Oily steel sheet slides on a magnetic gripper's bare steel nose. Design a soft ring round that nose to stop it.

Take the aluminium flange above the ring, 30 mm square, as zero and measure down. The nose's steel face lies at 10.5. The nose is 20.42 mm round with two flats 14.92 mm apart and corners of R2. It has a groove from 1.05 to 3.55, 19.3 mm across, which cuts only the round sides.

The ring must touch the sheet first and then be squeezed flush with the steel by the magnet. The pull is 160 N, and the ring may use up about 30 N of it. The sideways load is 17.5 N. Customers change the ring by hand, without tools. It works in oil at 5 to 70 °C. Neighbouring grippers leave 34 mm of width. We make 1,500 a year and can afford only a simple tool.

A soft, oil-resistant part with a fine tread calls for moulding, and TPU of 60 Shore A both grips and stretches over the nose. The ring is 30 mm across and 10.7 mm high. It seats on the flange alone, so it stands 0.2 mm proud of the steel.

The tread is 0.7 mm high. Twenty sectors, each with a lug at the rim and one inside it, are parted by 1 mm radial grooves that take the oil. Separate lugs also squeeze more easily than a full face; the 30 N is still to be measured.

On each round side a bead snaps 0.5 mm behind the groove's edge, with 0.25 mm of play above and below, so the flange sets the height and not the groove.

Beside the flats the wall would be 7.5 mm thick, so pockets of 9 x 2.5 mm, 7 mm deep, even it out. The two mould halves meet at the beads, so no side cores are needed. The outside has half a degree of draft.

The part in FreeCAD (millimetres):

```python
"""Friction ring. z = 0 is the tread's face, and z runs up to the flange at 10.7."""

import math

import FreeCAD as App
import Part
from FreeCAD import Vector

RING_H = 10.7
SIDE = 30
FIT = 0.08  # the ring's opening is this much wider than the nose
NOSE_D = 20.5
NOSE_FLATS = 15
NOSE_CORNER_R = 2
SLEEVE_D = NOSE_D - FIT
Z_CLIP = 8.4
RING_D = 30
RING_DRAFT = 0.5
RING_LEAD = 0.5
RING_BORE = 20.4  # grips the nose lightly
BEAD_D, BEAD_H, BEAD_LAND = 19.4, 2, 0.8
Z_BEAD = Z_CLIP - BEAD_H / 2
LEDGE = 0.1  # where a bead's ramp meets the bore
CORE_L, CORE_W, CORE_H, CORE_AT, CORE_DRAFT = 9, 2.5, 7, 11, 1  # pockets that even out the wall beside the flats
TREAD_H = 0.7
TREAD_GROOVE = 1
WIDE_SECTOR, WIDE_COUNT, NARROW_COUNT = 22.5, 3, 7
NARROW_SECTOR = (180 - WIDE_COUNT * WIDE_SECTOR) / NARROW_COUNT
WIDE_LUGS = (12, 3, 8, 2.4)
SKEW_LUGS = (12, 3, 8.6, 2.4)
NARROW_LUGS = (13.3, 2.2, 10.8, 2)


def turned(outline):
    """A solid of revolution about z, from (radius, z) corners."""
    points = [Vector(r, 0, z) for r, z in outline]
    face = Part.Face(Part.makePolygon(points + points[:1]))
    return face.revolve(Vector(0, 0, 0), Vector(0, 0, 1), 360)


def nose(height, grow=0.0):
    width = NOSE_FLATS - FIT + 2 * grow
    body = Part.makeCylinder(SLEEVE_D / 2 + grow, height)
    body = body.common(Part.makeBox(width, SIDE, height, Vector(-width / 2, -SIDE / 2, 0)))
    corners = [e for e in body.Edges if e.BoundBox.ZLength > height / 2]
    return body.makeFillet(NOSE_CORNER_R + grow, corners)


def tread_sectors():
    """Middle angle, width and lugs of each of the twenty sectors."""
    half = [(k * WIDE_SECTOR, WIDE_SECTOR, SKEW_LUGS if k else WIDE_LUGS) for k in (-1, 0, 1)]
    half += [(WIDE_COUNT * WIDE_SECTOR / 2 + (k + 0.5) * NARROW_SECTOR, NARROW_SECTOR, NARROW_LUGS) for k in range(NARROW_COUNT)]
    return [(angle + turn, width, lugs) for turn in (0, 180) for angle, width, lugs in half]


def sector_lugs(width, rim_from, rim_r, inner_from, inner_r):
    """A half-round lug at the rim and a crescent inside it, between two radial grooves."""
    apex = TREAD_GROOVE / 2 / math.sin(math.radians(width / 2))
    spread = RING_D * math.tan(math.radians(width / 2))
    rim_at = Vector(rim_from + rim_r, 0, 0)
    lugs = Part.makeCylinder(inner_r, TREAD_H, Vector(inner_from + inner_r, 0, 0))
    lugs = lugs.cut(Part.makeCylinder(rim_r + TREAD_GROOVE, TREAD_H, rim_at))
    lugs = lugs.fuse(Part.makeCylinder(rim_r, TREAD_H, rim_at))
    tip = Vector(apex, 0, 0)
    wedge = Part.makePolygon([tip, Vector(apex + RING_D, -spread, 0), Vector(apex + RING_D, spread, 0), tip])
    return lugs.common(Part.Face(wedge).extrude(Vector(0, 0, TREAD_H)))


def pocket_outline(x, z, inset=0.0):
    r = CORE_W / 2 - inset
    y = (CORE_L - CORE_W) / 2
    a, b = Vector(x + r, -y, z), Vector(x + r, y, z)
    c, d = Vector(x - r, y, z), Vector(x - r, -y, z)
    return Part.Wire([
        Part.LineSegment(a, b).toShape(),
        Part.Arc(b, Vector(x, y + r, z), c).toShape(),
        Part.LineSegment(c, d).toShape(),
        Part.Arc(d, Vector(x, -y - r, z), a).toShape(),
    ])


def ring_pockets():
    inset = CORE_H * math.tan(math.radians(CORE_DRAFT))
    return [
        Part.makeLoft([pocket_outline(x, RING_H - CORE_H, inset), pocket_outline(x, RING_H)], True, True)
        for x in (-CORE_AT, CORE_AT)
    ]


bore, bead, lip = RING_BORE / 2, BEAD_D / 2, Z_BEAD + BEAD_H
# opening for the nose: a bead on each round side snaps into its groove, with play above and below
opening = nose(lip, FIT / 2)
opening = opening.cut(turned([(bead, Z_BEAD), (RING_D / 2, Z_BEAD), (RING_D / 2, lip), (bore - LEDGE, lip), (bead, Z_BEAD + BEAD_LAND)]))

# tread
tread = [
    sector_lugs(width, *lugs).rotated(Vector(0, 0, 0), Vector(0, 0, 1), angle)
    for angle, width, lugs in tread_sectors()
]
# sleeve, with draft
ring = Part.makeCylinder(RING_D, RING_H - TREAD_H, Vector(0, 0, TREAD_H))
ring = ring.multiFuse(tread).removeSplitter()
ring = ring.common(Part.makeCone(RING_D / 2 - RING_H * math.tan(math.radians(RING_DRAFT)), RING_D / 2, RING_H))
ring = ring.cut(opening)
for pocket in ring_pockets():
    ring = ring.cut(pocket)
# bore with a lead-in
ring = ring.cut(turned([(0, lip), (bore, lip), (bore, RING_H - RING_LEAD), (bore + RING_LEAD, RING_H), (0, RING_H)]))

result = ring.removeSplitter()
Part.show(result)
```
